This part is the front and top of a drive's fan inlet box, and carries the power terminals. Datum: centre x 0, back y 0 (front −y), feet z 0. Front face y −230, top z 264.

- Chassis sides: inner faces x ±213; earthing M6 studs y −212, z 102, 162, 222; 4.8 mm rivets y −142, −206, z 244.
- Deck: front face y −130, side flanges from z 266.
- Fan plate: front face y −127.5. Its grille's rim reaches z 70; both drop out downward. No air may turn back past the plate's edges.
- Eight M8 insulators: 48 mm pitch, z 232.
- Earth bar: M6 at x ±48, ±174, z 78; 20.5 mm nuts behind it at x ±144.
- Seven 2 mm barriers, 48 mm pitch: 20 mm tabs at z 142 and 232, hooked in by a 5 mm drop.
- Transformer, 4.7 kg, behind: M5 at x 108, 188, z 130, 194. Its cable comes down through the top at x 190, y −205.
- Main fan's earth wire, behind: M4 press-in stud, x 62, z 110.
- Guard pillars: M4, x ±144, z 106.
- Four resistors on top: x ±41, ±123, y −149.

2,000 yearly.

Terminals in front and dusty intake air behind ask for a closed wall that is also a good earth. I bend it from one 2 mm galvanised sheet, laser-cut, so that top and flanks join the wall without a seam.

The top runs back to y −130.5, 0.5 mm before the deck. The flanks are 102 mm deep and lie on the chassis sides, where the six studs bond them. Each flank ends in a 14 mm lip, 0.5 mm in front of the fan plate, which hinders air from turning back round its edge. Flanks and lips begin at z 71, just above the grille's rim, so the fan unit can drop out.

The barrier slots are 25.5 mm high: 20 for the tab, 5 for the drop into its hook and 0.5 of play. Two 22 mm holes let the earth bar's nuts through, so the bar lies flat on the plate. The resistors' holes take M3 press nuts. A 20 mm hole in the top is for a cable grommet.

The model, in CadQuery:

```python
"""Terminal plate."""

import cadquery as cq


def both(*points):
    """Each point and its mirror image in the first coordinate."""
    return [(side * u, v) for u, v in points for side in (-1, 1)]


def grid(us, vs):
    return [(u, v) for v in vs for u in us]


def row(count, pitch, middle=0):
    return [middle + (k - (count - 1) / 2) * pitch for k in range(count)]


SHEET = 2
CLEAR = {3: 3.4, 4: 4.5, 5: 5.5, 6: 6.6, 8: 9, 10: 11, 12: 13.5}
RIVET_HOLE = 4.9
CLINCH = {3: (4.2, 0.9, 6.3, 1.5), 4: (5.4, 0.9, 7.9, 2), 5: (6.4, 0.9, 8.7, 2), 6: (8.7, 0.9, 11, 4), 8: (10.5, 1.4, 12.7, 5.5), 10: (14, 2.2, 17.5, 7), 12: (17, 3.05, 20.5, 8.5)}  # shank and its length, body and its height
CLINCH_HOLE = {d: sizes[0] for d, sizes in CLINCH.items()}
GROMMET_HOLE = 20
HALF = 215
INSIDE = HALF - SHEET
GROOVE_REAR = -232
BAY_REAR = GROOVE_REAR + SHEET
STUD_D = 6
BOX_RIVETS = [(-142, 244), (-206, 244)]
BOND_STUDS = grid([-212], row(3, 60, 162))  # their heads lie flush in the sides; they bond the terminal plate and its earth bar to the sides with 120 mm2 of steel
DECK_Y = -130
BOX_TOP = 264  # the fan's inlet box, whose front carries the terminals
BOX_GROMMET = [(190, -205)]
CABLE_PLATE_Z = 25
FAN_Z = 162
INLET_TOP = 70
BOX_LIP_X = 199  # the inlet box's lips lie before the fan plate, so that no air turns back
FAN_EARTH = [(62, 110)]
TRANSFORMER, TRANSFORMER_HOLES = (148, FAN_Z), grid(row(2, 80), row(2, 64))
TRANSFORMER_SCREWS = [(TRANSFORMER[0] + u, TRANSFORMER[1] + v) for u, v in TRANSFORMER_HOLES]
BLEEDERS = grid(row(4, 82), [-149])
BLEEDER_HOLES = [(-19.8, 10.7), (19.8, -10.7)]
BLEEDER_SCREWS = [(x + u, y + v) for x, y in BLEEDERS for u, v in BLEEDER_HOLES]
TERMINAL_PITCH = 48
TERMINAL_X = row(8, TERMINAL_PITCH)  # L1, L2, L3, plus, minus, U, V, W
INSULATOR_Z = 232
INSULATORS = grid(TERMINAL_X, [INSULATOR_Z])
EARTH_Z = 78
EARTH_BOLTS, EARTH_SCREWS = both((3 * TERMINAL_PITCH, EARTH_Z)), both((TERMINAL_PITCH, EARTH_Z), (174, EARTH_Z))
BARRIER_X = row(7, TERMINAL_PITCH)
BARRIER_Z = 187
BARRIER_T = 2
BARRIER_TABS, BARRIER_TAB, BARRIER_HOOK, BARRIER_PLAY = (-45, 45), 20, 5, 0.5
GUARD_LOW = both((144, 106))

rear, web = BAY_REAR + SHEET, INSIDE - 2 * SHEET - 0.5
front = DECK_Y + SHEET
low, high = INLET_TOP + 1, BOX_TOP - 6

# the web and the top, bent from one sheet
plate = (
    cq.Workplane("YZ")
    .polyline([
        (DECK_Y - 0.5, BOX_TOP),
        (BAY_REAR, BOX_TOP),
        (BAY_REAR, CABLE_PLATE_Z),
        (rear, CABLE_PLATE_Z),
        (rear, BOX_TOP - SHEET),
        (DECK_Y - 0.5, BOX_TOP - SHEET),
    ])
    .close()
    .extrude(web, both=True)
    .edges("|X and <Y and >Z").fillet(2 * SHEET)
    .edges(cq.selectors.NearestToPointSelector((0, rear, BOX_TOP - SHEET))).fillet(SHEET)
)

# the flanks and their lips
flanks = (
    cq.Workplane("XY", origin=(0, (BAY_REAR + front) / 2, low))
    .rect(2 * INSIDE, front - BAY_REAR)
    .extrude(high - low)
    .edges("|Z").fillet(2 * SHEET)
    .faces("|Z").shell(-SHEET)
)
opening = (
    cq.Workplane("XY", origin=(0, front, low - 1))
    .rect(2 * BOX_LIP_X, 4 * SHEET)
    .extrude(high - low + 2)
)
part = plate.union(flanks.cut(opening))

# holes in the flanks
part = (
    part.copyWorkplane(cq.Workplane("YZ", origin=(-INSIDE, 0, 0)))
    .pushPoints(BOX_RIVETS).circle(RIVET_HOLE / 2).cutBlind(2 * INSIDE)
    .pushPoints(BOND_STUDS).circle(CLEAR[STUD_D] / 2).cutBlind(2 * INSIDE)
)

# holes in the top
part = (
    part.copyWorkplane(cq.Workplane("XY", origin=(0, 0, BOX_TOP)))
    .pushPoints(BOX_GROMMET).circle(GROMMET_HOLE / 2).cutBlind(-SHEET)
    .pushPoints(BLEEDER_SCREWS).circle(CLINCH_HOLE[3] / 2).cutBlind(-SHEET)
)

# holes in the web
part = (
    part.copyWorkplane(cq.Workplane("XZ", origin=(0, rear, 0)))
    .pushPoints(FAN_EARTH).circle(4 / 2).cutBlind(SHEET)
    .pushPoints(INSULATORS).circle(CLEAR[8] / 2).cutBlind(SHEET)
    .pushPoints(TRANSFORMER_SCREWS).circle(CLEAR[5] / 2).cutBlind(SHEET)
    .pushPoints(GUARD_LOW).circle(CLEAR[4] / 2).cutBlind(SHEET)
    .pushPoints(EARTH_SCREWS).circle(CLINCH_HOLE[6] / 2).cutBlind(SHEET)
    .pushPoints(EARTH_BOLTS).circle((CLINCH[12][2] + 1.5) / 2).cutBlind(SHEET)  # the earth bar's nuts pass through
    .pushPoints(grid(BARRIER_X, [BARRIER_Z + v + BARRIER_HOOK / 2 for v in BARRIER_TABS]))
    .rect(BARRIER_T + BARRIER_PLAY, BARRIER_TAB + BARRIER_PLAY + BARRIER_HOOK)
    .cutBlind(SHEET)
)

result = part
```
